Two of these hold up the bag cradle and handle of a golf trolley, one at each side, and a single pattern should serve both: 2,400 a year. The datum is the centre of the foot, which is bonded into an upright pocket of 26.5 x 36.5 mm, long side fore and aft, 30 deep, with an M5 screw across it 21 mm up and 6 off centre; the upper end lies 71 mm inwards and 339 up, leaning in by 19 degrees, and takes a bonded plug that measures 31.4 mm fore and aft and is 30 long, while pegs of 9 mm enter it from front and rear 38 mm below that end. A lean on the handle, with the bag lying against the cradle, bends each one fore and aft with 80 N m at the foot and 57 N m at the pegs, and a 4 mm and a 3 mm cable run inside.

Pocket and plug call for an oval tube of 26 x 36 mm with a 2 mm wall, which leaves glue gaps of 0.25 and 0.3 mm. Its long side lies fore and aft, where the bending is.

The pegs need 10 mm holes in the two most stressed walls. There the section modulus drops to about 1,070 mm³, and 57 N m gives 53 MPa: low for 6063-T6.

Both ends must be straight to fit their joints, so there is 32 mm of straight tube at the foot and 118 mm at the top. One bend of 600 mm radius joins them. It stretches the outer wall by only 13 / 600 = 2.2 per cent, so the finished T6 extrusion can be rolled cold, and the cables pass without a kink.

The left leg is the right one turned half round. Drilling in a jig and anodising finish it.

The model, in CadQuery:

```python
"""Right leg, in the mast's frame: x to the right from the trolley's centre plane, y forward, z up the mast from its pivot. The centre of the foot lies at (142, 0, 36). The left leg is the right one turned half round about z."""

import math
import cadquery as cq

TUBE_WALL = 2
SOCKET_X = 142
LEG, LEG_R, LEG_FOOT = (26, 36), 10, 36
LEG_RUN = 32
LEG_BEND_R = 600
LEG_BEND = 19
LEG_TOP = 118
LEG_BOLT = (6, 57)
LEG_PEG = 38
LEG_PEG_HOLE = 10


def sin(a):
    return math.sin(math.radians(a))


def cos(a):
    return math.cos(math.radians(a))


def leg_at(run):
    """The place on the right leg's upper straight, run below its end, in the mast's frame."""
    x = SOCKET_X - LEG_BEND_R * (1 - cos(LEG_BEND)) - (LEG_TOP - run) * sin(LEG_BEND)
    z = LEG_FOOT + LEG_RUN + LEG_BEND_R * sin(LEG_BEND) + (LEG_TOP - run) * cos(LEG_BEND)
    return cq.Plane(
        origin=(x, 0, z),
        xDir=(cos(LEG_BEND), 0, sin(LEG_BEND)),
        normal=(-sin(LEG_BEND), 0, cos(LEG_BEND)),
    )


def bent_bar(inset=0):
    """The leg's solid run from foot to top, its section moved in by inset."""
    w, h = LEG
    section = cq.Sketch().rect(w - 2 * inset, h - 2 * inset).vertices().fillet(LEG_R - inset).reset()
    foot = cq.Workplane("XY", origin=(SOCKET_X, 0, LEG_FOOT)).placeSketch(section).extrude(LEG_RUN)
    bend = (
        cq.Workplane("XY", origin=(SOCKET_X, 0, knee))
        .placeSketch(section)
        .revolve(LEG_BEND, (-LEG_BEND_R, 0, 0), (-LEG_BEND_R, -1, 0))
    )
    top = cq.Workplane(leg_at(LEG_TOP)).placeSketch(section).extrude(LEG_TOP)
    return foot.union(bend).union(top)


y, z = LEG_BOLT
knee = LEG_FOOT + LEG_RUN

bolt_hole = cq.Workplane("YZ", origin=(SOCKET_X, y, z)).circle(5.3 / 2).extrude(20, both=True)
peg_hole = (
    cq.Workplane("XZ", origin=leg_at(LEG_PEG).origin.toTuple())
    .circle(LEG_PEG_HOLE / 2)
    .extrude(20, both=True)
)

leg = bent_bar().cut(bent_bar(TUBE_WALL)).cut(bolt_hole).cut(peg_hole)

result = leg
```
